The main half of a gripper's housing. Datum: the robot's tool face, y = 0; x across, y along the tool, z through the thickness.
- An adapter plate ends at y = 7. Its lug, outside the cover, sends two M3 screws 8 mm into this part at (±10, 13).
- The cover lies against z = −9.5, with M2.5 screws at (±17, 48) and (0, 94).
- Actuator: 14 × 38 × 19 mm, starting at y = 10. Its 5 mm rod pushes outward with up to 200 N.
- A crosshead, 17 mm wide, runs on the centreline from y = 51 to 75. Two toggles, 6 mm wide, join it to the inner links' tails: their pins lie at (±5, 55) and (±25, 78) when the fingers are open, and at (±5, 71) and (±34, 80) when they are shut.
- Four 3 mm pivot pins at (±28, 88) and (±37, 86) carry links 18.8 mm thick, which swing 29° outward and 26° inward.
- An M8×0.75 socket with a 6 mm stem enters from +x at y = 26; its wires need room.
- A countersunk M2×4 screw closes a spare mounting hole at (−17.5, 10.5), in the face z = 12.
- 1,000 a year.

I mill it from 6061 plate as an open tray, so that every pocket is cut from the cover's side. It is 21.5 mm thick: a 2.5 mm floor and 19 mm of room, which gives the links 0.2 mm of play.

The actuator lies in a nest of 14.1 × 38.1 mm. Its thrust goes back into a 3 mm end wall, which rests on the adapter. Bays on both sides take the wires, and leave a 3 mm wall for the socket's thread.

Round the actuator the body is 42 mm wide. Further out it flares to 85 mm to carry the outer pivots, and from y = 59.5 the side walls stop, so that the toggles and the links can swing out. The pivot holes are reamed 2.98 mm and hold the pins tight. One post, 16 mm wide, stands between the fingers' links from y = 88; it carries the third cover screw and keeps floor and cover apart at the open end. The outer edge is bevelled 0.6 mm.

CAD program (build123d, mm):

```python
"""Gripper body."""

from build123d import *

class Sizes:
    """A set of named sizes."""

    def __init__(self, **sizes):
        self.__dict__.update(sizes)


COARSE = {2: 0.4, 2.5: 0.45, 3: 0.5, 4: 0.7, 5: 0.8}  # ISO 261
SUNK_HEAD = 2.24  # ISO 10642, times the thread
SINK = 0.1  # a countersunk head lies this far under its face
STEM = 8
STEM_PITCH = 0.75
ADAPTER_T = 7
GRIP_T, GRIP_W, CHEEK, WALL_END = 24, 42, 2.5, 59.5
GRIP_OUTLINE = [(GRIP_W / 2, ADAPTER_T, 0), (GRIP_W / 2, 74, 13), (42.5, 79.5, 7), (42.5, 91.5, 7), (12, 101, 10)]  # x, y, corner radius
INNER_PIVOT, OUTER_PIVOT = (28, 88), (37, 86)
PIN = 3
ACTUATOR_W, ACTUATOR_Z, ACTUATOR_L, ROD_D = 14, 10, 38, 5
GRIP_SOCKET_Z, GRIP_BEVEL, BLANKING_SCREW = 26, 0.6, (-17.5, 10.5)
GRIP_SCREWS, TAB_SCREWS = [(-17, 48), (17, 48), (0, 94)], [(-10, 13), (10, 13)]


def half_section(points, plane=Plane.XY):
    """The face through points (r, z) that is revolved about the plane's normal."""
    return Face(Wire.make_polygon([plane.from_local_coords((r, 0, z)) for r, z in points]))


def rounded(corners):
    """A flat outline through corners (x, y, radius)."""
    with BuildSketch() as outline:
        turning = sum(a[0] * b[1] - a[1] * b[0] for a, b in zip(corners, corners[1:] + corners[:1]))
        Polygon(*[c[:2] for c in corners][::1 if turning > 0 else -1], align=None)
        for x, y, radius in corners:
            if radius:
                fillet(outline.vertices().sort_by_distance((x, y, 0))[0], radius)
    return outline.sketch


def hole(at, along, d, depth, thread=0, pitch=None, sink=0, ream=False, flat=False, blind=False):
    """A hole from "at". With "thread" it is tapped so deep, and d is the thread's size. A blind reamed hole is drilled 1 deeper."""
    pitch = pitch or COARSE.get(d)
    return Sizes(at=Vector(at), along=Vector(along), d=d, depth=depth, thread=thread, pitch=pitch, sink=sink, ream=ream, flat=flat, blind=blind,
                 drill=round(d - pitch, 2 if d < 3 else 1) if thread else round(d - 0.2, 1) if ream else d)


def drill(holes):
    """Cuts the holes from the piece that is being built."""
    cutters = []
    for h in holes:
        mouth = [(h.sink / 2, -0.1), (h.sink / 2, 0), (h.d / 2, (h.sink - h.d) / 2)] if h.sink else [(h.d / 2, -0.1)]
        wall = [(h.d / 2, h.thread), (h.drill / 2, h.thread), (h.drill / 2, h.depth)] if 0 < h.thread < h.depth else [(h.d / 2, h.depth)]
        wall += [(h.drill / 2, h.depth), (h.drill / 2, h.depth + 1)] * h.blind
        plane = Plane(h.at, z_dir=h.along)
        cutters.append(Solid.revolve(half_section([(0, -0.1), *mouth, *wall, (0, wall[-1][1])], plane), 360, Axis(h.at, h.along)))
    add(cutters, mode=Mode.SUBTRACT)


def sunk(size):
    return SUNK_HEAD * size + 2 * SINK


def gripper_outline():
    return rounded(GRIP_OUTLINE + [(-x, y, r) for x, y, r in reversed(GRIP_OUTLINE)])


def pivots():
    return [(side * x, y) for side in (1, -1) for x, y in (INNER_PIVOT, OUTER_PIVOT)]


def pin_holes(places, top, depth, tight):
    return [hole((x, y, top), (0, 0, -1 if top > 0 else 1), PIN + (-0.02 if tight else 0.03), depth, ream=True) for x, y in places]


def gripper_body_holes():
    face = CHEEK - GRIP_T / 2
    return Sizes(cover=[hole((x, y, face), (0, 0, 1), 2.5, 8, thread=6.5) for x, y in GRIP_SCREWS],
                 tab=[hole((x, y, face), (0, 0, 1), 3, 10.5, thread=9) for x, y in TAB_SCREWS],
                 pins=pin_holes(pivots(), GRIP_T / 2, CHEEK, True),
                 spare=[hole((*BLANKING_SCREW, GRIP_T / 2), (0, 0, -1), 2, 6, thread=5, sink=sunk(2))],
                 socket=[hole((GRIP_W / 2, GRIP_SOCKET_Z, 0), (-1, 0, 0), STEM, 3, thread=3, pitch=STEM_PITCH)])


def gripper_room():
    """The actuator's nest with a bay on each side, the rod's slot, and the open room of the linkage round one post."""
    with BuildSketch() as room:
        with Locations((0, ACTUATOR_Z + ACTUATOR_L / 2)):
            RectangleRounded(ACTUATOR_W + 0.1, ACTUATOR_L + 0.1, 2.6)
        with Locations((0, ACTUATOR_Z + 20.5)):
            RectangleRounded(GRIP_W - 6, 25, 3)
        with Locations((0, ACTUATOR_Z + ACTUATOR_L + 2)):
            Rectangle(ROD_D + 1, 6)
        with Locations((0, WALL_END)):
            RectangleRounded(29, 18, 3)
            Rectangle(100, 50, align=(Align.CENTER, Align.MIN))
        with Locations((0, GRIP_OUTLINE[-1][1])):
            RectangleRounded(16, 26, 4, mode=Mode.SUBTRACT)
    return room.sketch


with BuildPart() as part:
    extrude(Pos(0, 0, CHEEK - GRIP_T / 2) * gripper_outline(), GRIP_T - CHEEK)
    chamfer(part.edges().group_by(Axis.Z)[-1], GRIP_BEVEL)
    extrude(gripper_room(), GRIP_T / 2 - CHEEK, both=True, mode=Mode.SUBTRACT)
    drill([h for group in vars(gripper_body_holes()).values() for h in group])

result = part.part
```
